A robot's horizontal arm needs its load-bearing frame, 400 a year, for dry rooms. Millimetres: x from the tip, y up from the centreline, z forward from the back. The back bolts to a bracket: M5 at x437/487/537, y±29; 5 mm pins at x462/512, y0. A 24-wide rail seats at z7, y0, x16.5–432.5, with ten M4 holes at 40 pitch from x44.5. A stop block (x0–16, 62 wide) and a bearing housing (x433–497, 44 wide) seat at z7: M4 at x10, y±6/±25 and x441/479, y±13; 4 mm pins at x10, y±15 and x441/479, y0. Sensor board: M3 at x47.5/162.2/276.8/391.5, y−27. Earth: M4, x560, y28. End caps at x0 and x584: M3 at y±37.5, z12/40. The carriage is 64 wide to z54.5, 86 above. It carries 7 kg out to x74.5, with 9 N·m about x. Twist from the 3 kg payload may move the tool, whose face is at z169, 0.2 at most.

Twist governs this part. The carriage needs the front open, and an open channel resists twist roughly with the cube of its thickness. I make the walls 8 mm thick, like the floor; at 4 mm they would lose seven eighths of their share. By that law alone, with about 30,000 mm⁴ over 350 mm, the 3 kg would lower the tool 0.45 mm, as the channel twists about a line 15 mm behind its back. The bracket holds the floor flat and so keeps the root from warping, which brings this to about 0.2 mm, and the steel rail helps a little more. I expect the tool to stay within the 0.2 mm, which is an estimate with hardly any margin, to be tested on the bracket before the extrusion die is ordered.

The section is constant, so it is extruded in 6063-T6, sawn, and machined at the back, seats, ends and holes. It is 86 mm wide and 53 mm high, which keeps its top under the carriage's wings at z 54.5.

The rail's groove is 1 mm deep and 0.5 mm wider than the rail, and its upper flank is the datum. The pads for stop block and housing are milled to the same z 7. Their M4 screws come from the back with sunk heads, because the back lies flat on the bracket near the root. The caps' screws enter beads that run along the walls.

CAD program (build123d, mm):

```python
"""Y body: the arm's frame, drawn lying on its back. The axes are the brief's, so UP here is +z, the brief's forward."""

import math
from types import SimpleNamespace as Sizes
from build123d import *

PITCH = {2: 0.4, 3: 0.5, 4: 0.7, 5: 0.8, 6: 1.0}
CLEARANCE = {2: 2.4, 3: 3.4, 4: 4.5, 5: 5.5, 6: 6.6}
COUNTERBORE = {3: (6, 3.5), 4: (7.5, 4.5), 5: (9.5, 5.5), 6: (11, 6.5)}  # diameter, depth
PIN = 4
DOWEL = 5
SLIP = 0.02
UP = (0, 0, 1)
DOWN = (0, 0, -1)
FORE = (-1, 0, 0)
AFT = (1, 0, 0)


def grid(xs, ys):
    return [(x, y) for x in xs for y in ys]


def both(*sizes):
    return [side * size for size in sizes for side in (-1, 1)]


def row(first, last, count):
    return [first + (last - first) * k / (count - 1) for k in range(count)]


PLATE_T = 12
POST_H = 22
PAD_H = 12
PLATE_TOP = PAD_H + POST_H + PLATE_T
RISER_T = 12
RISER_TOP = PLATE_TOP + RISER_T
GUIDE_EG15 = Sizes(size="Large", width=15, rail_h=12.5, height=24, under=4.5, block_w=34, block_l=56.8, holes=(26, 26), tapped=6, block_screw=(4, 12),
                   screw=(4, 14), pitch=60, sunk=5.3, inlet=(7, 5.7, 18.5))  # inlet: diameter, length and height of the grease nipple
GUIDE_MGW12 = Sizes(size="Wide", width=24, rail_h=8.5, height=14, under=3.4, block_w=40, block_l=46.1, holes=(15, 28), tapped=3.6, block_screw=(3, 6),
                    screw=(4, 10), pitch=40, sunk=4.5, inlet=(2, 0, 11.2))  # an oil hole in place of the nipple
GUIDE_MGN15 = Sizes(size="Small", width=15, rail_h=10, height=16, under=4, block_w=32, block_l=42.1, holes=(20, 25), tapped=4, block_screw=(3, 6),
                    screw=(3, 10), pitch=40, sunk=4.5, inlet=(4.5, 4.5, 13))
DRIVE_15 = Sizes(size="Large", free_size="Large", d=15, root=12.6, journal=12, end=10, fixed=(12, 28, 8), free=(10, 26, 8), clip=(9.6, 13, 1), lock_nut=(19, 8),
                 shoulder=4, shoulder_d=24, ring=30, ring_bore=23, spacer_d=16.5, coupling=(32, 28), hub_screw=(3, 10, 11.5), coupling_room=36,
                 nut_d=28, nut_l=42, flange=(46, 40, 32, 8), nut_holes=(15.5, 11.5), nut_screw=4)
DRIVE_12 = Sizes(size="Small", free_size="Small", d=12, root=10.2, journal=8, end=6, fixed=(8, 22, 7), free=(8, 22, 7), clip=(7.6, 10.5, 0.8), lock_nut=(14, 6.5),
                 shoulder=3, shoulder_d=18, ring=24, ring_bore=17.5, spacer_d=12, coupling=(19, 20), hub_screw=(2, 6, 6.5), coupling_room=26,
                 nut_d=22, nut_l=30, flange=(36, 30, 26, 6), nut_holes=(11.5, 9.5), nut_screw=3)
DRIVE_12_BELT = Sizes(**vars(DRIVE_12) | dict(size="Medium", journal=10, end=8, fixed=(10, 26, 8), lock_nut=(16, 8), shoulder_d=21, ring=28, ring_bore=20, spacer_d=14.5))
SERVO_200 = Sizes(square=60, length=70, flange=6, pilot=50, pilot_h=3, circle=70, screw=5, shaft=14, shaft_l=30, brake=0, torque=0.64, peak=1.91)
SERVO_100 = Sizes(square=40, length=68.5, flange=5, pilot=30, pilot_h=2.5, circle=46, screw=4, shaft=8, shaft_l=25, brake=0, torque=0.32, peak=0.95)
SERVO_100_BRAKE = Sizes(**vars(SERVO_100) | dict(length=109, brake=40.5))
BUMPER_16 = Sizes(piece="Large bumper", d=16, h=20, stud=4)  # X: 10 J in 8 mm, 3.1 kN
BUMPER_12 = Sizes(piece="Medium bumper", d=12, h=16, stud=4)  # Y: 4.5 J in 6.5 mm, 1.8 kN
BUMPER_8 = Sizes(piece="Bumper", d=8, h=10, stud=3)  # Z: 1.1 J in 4 mm, 0.7 kN
SPACER_L = 3
COVER_T = 3
BEAD_R, PORT_DEPTH = 3.4, 9
SEAT_DEPTH, SEAT_PLAY = 1, 0.5  # the rail's groove; its other flank is the datum edge
PAD_PLAY = 0.5
PAD_R = 5.5
RAIL_GAP = 0.5
END_SCREW_INSET = 6
RIB_MARGIN = 2
TABLE_GAP = 1.5
FLAG_T = 1
COVER_SCREW_Y = 14


class Module:
    """The sizes that follow from a module's own."""

    def __init__(self):
        d, g = self.drive, self.guide
        self.seat = self.floor - SEAT_DEPTH
        self.deck = self.seat + g.height
        self.wing_top = self.height + TABLE_GAP
        self.table_top = self.wing_top + self.table_t
        self.cover_under = self.height - COVER_T
        self.first = (self.end_l + self.housing_x - self.stroke) / 2
        self.last = self.first + self.stroke
        reach = self.slider_l / 2 + self.bumper.h
        self.range = [self.end_l + reach - self.at, self.housing_x - reach - self.at]  # from bumper to bumper
        self.bearings_end = d.shoulder + 2 * d.fixed[2]
        self.thread_end = self.bearings_end + SPACER_L + d.lock_nut[1] + 1
        self.motor_x = self.housing_x + self.housing_l
        self.free_x = self.end_l - 1 - d.free[2]
        self.rail_x = self.end_l + RAIL_GAP
        self.rail_l = self.housing_x - RAIL_GAP - self.rail_x
        holes = int((self.rail_l - 20) // g.pitch) + 1
        self.rail_holes = [self.rail_l / 2 + (k - (holes - 1) / 2) * g.pitch for k in range(holes)]
        self.rail_screws = grid([self.rail_x + x for x in self.rail_holes], self.rails)
        self.blocks = grid(both(self.block_x), self.rails)
        self.block_screws = [(x + u, y + v) for x, y in self.blocks for u, v in grid(both(g.holes[0] / 2), both(g.holes[1] / 2))]
        self.datum_y = max(self.rails) - g.block_w / 2 if self.keel else g.block_w / 2
        self.bumpers = grid(both(self.bumper_y), [self.bumper_z])
        self.rib = [self.bumper_z + z for z in both(self.bumper.d / 2 + RIB_MARGIN)]
        self.nut_screws = [(y, self.axis + z) for y, z in grid(both(d.nut_holes[0]), both(d.nut_holes[1]))]
        self.motor_screws = grid(both(self.motor.circle / 8 ** 0.5), both(self.motor.circle / 8 ** 0.5))
        self.wing_screws = grid(self.wing_screw_xs, both(self.wing_screw_y))
        self.wing_pins = [(-self.wing_pin_x, -self.wing_screw_y), (self.wing_pin_x, self.wing_screw_y)]
        self.end_screws, self.end_pins = (grid([self.end_l - END_SCREW_INSET], ys) for ys in (self.end_screw_ys, both(self.end_pin_y)))
        self.housing_pins = [(x, 0) for x in sorted({x for x, _ in self.housing_screws})]
        self.block_pins = self.end_pins + [(self.housing_x + x, y) for x, y in self.housing_pins]
        self.cover_screws = grid((self.end_cover_x, self.housing_x + self.housing_cover_x), both(COVER_SCREW_Y)) if not self.cover_ports else []
        self.board_y = self.flag_y - FLAG_T / 2
        self.board_x = self.first + self.flag_x - 32
        self.board_l = self.stroke + 68
        self.board_holes = row(5, self.stroke + 49, math.ceil((self.stroke + 44) / 150) + 1)
        self.sensors = (27, self.stroke + 17, self.stroke + 37)  # near limit, home, far limit; home lies at the motor end, so Z homes upward
        self.board_screws = [(self.board_x + x, self.board_y) for x in self.board_holes]


class BaseSlide(Module):
    name, stroke, lead, at = "X", 250, 20, 269
    length, width, height, wall_top, wall, lip, groove = 584, 130, 76, 55, 5, 59, 15
    ports, cover_ports, cover_half, channel = grid(both(60), [27]) + grid(both(29), [6]), grid(both(35), [71.5]), 56, 42
    table_l, table_t, wing, recess = 130, 9, 67, 30
    guide, drive, motor, floor, axis = GUIDE_EG15, DRIVE_15, SERVO_200, 10, 41
    rails, block_x, slider_l = both(38), 30, 108
    half, shelf_top, keel, keel_z, nut_x, pocket, pocket_r, web = 57.5, 66.5, 20.5, 24, 48, 26, 5.5, 8
    wing_screw, wing_screw_xs, wing_screw_y, wing_pin_x = 4, (-44, 0, 44), 62, 25
    table_screw, table_holes, table_dowel, table_dowels = 6, grid(both(48), both(48)), DOWEL + SLIP, grid([0], both(48))
    bumper, bumper_y, bumper_z = BUMPER_16, 36, 45
    end_l, end_half, end_top, end_screw_ys, end_pin_y, block_screw = 18, 46, 66, both(8, 40), 20, 5
    housing_x, housing_l, housing_half, housing_top, housing_screws = 427, 77, 30, 71.5, grid((10, 60), both(12))
    flag_x, flag_y, socket, earth = 20, -12, (-40, 24), (512, -52)
    mount_screw, mount_holes, mount_dowels = 6, grid((40, 292, 544), both(53.5)), grid((166, 418), [53.5])


class SmallModule(Module):
    height, wall_top, groove, cover_ports, end_cover_x = 68, 53, 26, [], 10
    table_l, table_t = 110, 9
    floor, axis, rails = 8, 42, [0]
    shelf_top, keel, nut_x, pocket, pocket_r, web = 60.5, 0, 11, 19.5, 4.5, 5.5
    end_l, end_top, block_screw = 16, 65, 4
    housing_half, housing_top, flag_x, wing_pin_x, table_screw, mount_screw = 22, 65, 0, 0, 5, 5


class Arm(SmallModule):
    name, stroke, lead, at, motor = "Y", 300, 20, 281, SERVO_100
    length, width, lip, cover_half, channel, wing, recess = 584, 86, 34, 32, 0, 43, 14
    wall, earth = 8, (560, 28)
    ports, socket = grid(both(37.5), (12, 40)), (0, 24)
    table_l = 100  # shorter than the adapter, so that it stays clear of the cover's screws when the bumpers are squeezed
    table_holes, table_dowel, table_dowels = grid(both(41), both(36)), DOWEL + SLIP, grid([0], both(24))
    guide, block_x, drive = GUIDE_MGW12, 23.5, DRIVE_12  # the wide rail bears Z's 9 N m of roll with 140 N m static
    slider_l, half, flag_y, wing_screw, wing_screw_xs, wing_screw_y = 78, 32, -26.5, 4, both(22), 38
    bumper, bumper_y, bumper_z, end_half, end_screw_ys, end_pin_y = BUMPER_12, 25, 42, 31, both(6, 25), 15
    housing_x, housing_l, housing_cover_x, housing_screws = 433, 64, 10, grid((8, 46), both(13))
    mount_holes, mount_dowels = grid((437, 487, 537), both(29)), grid((462, 512), [0])


class Upright(SmallModule):
    name, stroke, lead, at, motor = "Z", 150, 10, 145, SERVO_100_BRAKE
    length, width, wall, lip, cover_half, channel, wing, recess = 310, 68, 4, 28.5, 26, 10, 36, 14
    ports = grid(both(29.5), (5.5, 43))
    wing_screw, wing_screw_xs, wing_screw_y, housing_cover_x = 3, both(40), 31.5, 15
    table_holes = grid(both(20, 40), both(22.5))  # the tool face
    table_dowel, table_dowels = PIN, grid([0], both(22.5))
    guide, block_x, drive, slider_l, half, flag_y = GUIDE_MGN15, 25, DRIVE_12_BELT, 90, 25, -22.5
    bumper, bumper_y, bumper_z, end_half, end_screw_ys, end_pin_y = BUMPER_8, 21, 27.5, 25, both(20), 10
    housing_x, housing_l, housing_screws = 282, 28, grid((5.5, 22.5), both(13))
    housing_half = 21  # its top lies within the flat of the cover's underside
    mount_holes, mount_dowels = grid((94, 134), both(22)), grid([114], both(22))


X, Y, Z = BaseSlide(), Arm(), Upright()
EARTH_SCREW = 4
X_CENTRE, X_START, ARM_BACK, ARM_Z, Y_START, Z_BOTTOM = 236, -294, -28, 199, -251, 85
ADAPTER_T = 12
X.place = Plane((X_CENTRE, X_START, RISER_TOP), (0, 1, 0), UP).location
Y.place = Plane((Y_START, ARM_BACK, ARM_Z), (1, 0, 0), (0, -1, 0)).location
Z.place = Plane((Y_START + Y.at, ARM_BACK - Y.table_top - ADAPTER_T, Z_BOTTOM), UP, (0, -1, 0)).location
HEAD_PLATE_T = 8
MOTOR_PLATE_T = 5
PULLEY_FACE = 12
PULLEY_HUB = 7
PULLEY_Z, PULLEY_L = HEAD_PLATE_T + MOTOR_PLATE_T + 1, PULLEY_FACE + PULLEY_HUB
Z.thread_end, Z.screw_end = Z.length + PULLEY_Z - Z.housing_x, Z.length + PULLEY_Z + PULLEY_L
for module in (X, Y):
    module.screw_end = module.motor_x - module.motor.shaft_l - 1
PLUG_REACH, Y.plug_drop, Z.plug_drop = 28, 29, 45


def facing(way, level, points):
    """Places on a face that looks along an axis; the points give the two other coordinates."""
    k = [abs(w) for w in way].index(1)
    return [Plane((*p[:k], level, *p[k:]), z_dir=way).location for p in points]


def block(xs, ys, zs, mode=Mode.ADD):
    with Locations((min(xs), min(ys), min(zs))):
        Box(max(xs) - min(xs), max(ys) - min(ys), max(zs) - min(zs), align=Align.MIN, mode=mode)


def drilled(places, d, depth):
    with Locations(*places):
        Cylinder(d / 2, depth, align=(Align.CENTER, Align.CENTER, Align.MAX), mode=Mode.SUBTRACT)


def tapped(places, size, depth):
    """A blind thread, with its core hole three pitches deeper."""
    drilled(places, size, depth)
    drilled(places, size - PITCH[size], depth + 3 * PITCH[size])


def counterbored(places, size, through):
    drilled(places, CLEARANCE[size], through)
    drilled(places, *COUNTERBORE[size])


def body_section(m, stock=0):
    """A channel with a groove in each side, inturned lips, and beads for the caps' screws; as extruded it has stock on its back."""
    side, inside = m.width / 2, m.width / 2 - m.wall
    with BuildSketch() as section:
        Polygon((0, -stock), (side - 2 - stock, -stock), (side, 2), (side, m.groove - 2), (side - 1.2, m.groove - 1), (side - 1.2, m.groove + 1), (side, m.groove + 2),
                (side, m.wall_top - 3), (side - 3, m.wall_top), (m.lip, m.wall_top), (m.lip, m.wall_top - 3),
                (inside, m.wall_top - 3 - inside + m.lip), (inside, m.floor), (0, m.floor), align=None)
        mirror(about=Plane.YZ)
        with Locations(*m.ports):
            Circle(BEAD_R)
    return section.sketch


def rail_seats(m):
    """Each groove's two flanks, the datum edge first; it lies on the side of the carriage's shoulder."""
    return [(y - side * m.guide.width / 2, y + side * (m.guide.width / 2 + SEAT_PLAY)) for y in m.rails for side in [1 if y > 0 else -1]]


def pads(m):
    """Where the end block and the housing stand: the middle, length and width of each pad."""
    return [((start + end) / 2, end - start + 2 * (PAD_R + PAD_PLAY), 2 * (half + PAD_PLAY))
            for start, end, half in ((0, m.end_l, m.end_half), (m.housing_x, m.motor_x, m.housing_half))]


m = Y

with BuildPart() as channel:
    extrude(Plane.YZ * body_section(m), m.length, dir=AFT)
    for flanks in rail_seats(m):
        block((0, m.length), flanks, (m.seat, m.floor), Mode.SUBTRACT)
    with BuildSketch(Plane.XY.offset(m.seat)):
        for x, length, width in pads(m):
            with Locations((x, 0)):
                RectangleRounded(length, width, PAD_R)
    extrude(amount=SEAT_DEPTH, mode=Mode.SUBTRACT)
    if m is not Z:
        drilled(facing(UP, m.floor, [m.earth]), EARTH_SCREW, m.floor)
    drilled(facing(UP, m.floor, m.rail_screws), m.guide.screw[0], m.floor)
    drilled(facing(UP, m.floor, m.board_screws), 3, m.floor)
    drilled(facing(DOWN, 0, m.mount_holes), m.mount_screw, m.floor)
    drilled(facing(DOWN, 0, m.mount_dowels), DOWEL + SLIP, m.floor)
    drilled(facing(DOWN, 0, m.block_pins), PIN + SLIP, m.floor)
    counterbored(facing(DOWN, 0, m.end_screws + [(m.housing_x + x, y) for x, y in m.housing_screws]), m.block_screw, m.floor)
    tapped(facing(FORE, 0, m.ports) + facing(AFT, m.length, m.ports), 3, PORT_DEPTH)

result = channel.part
```
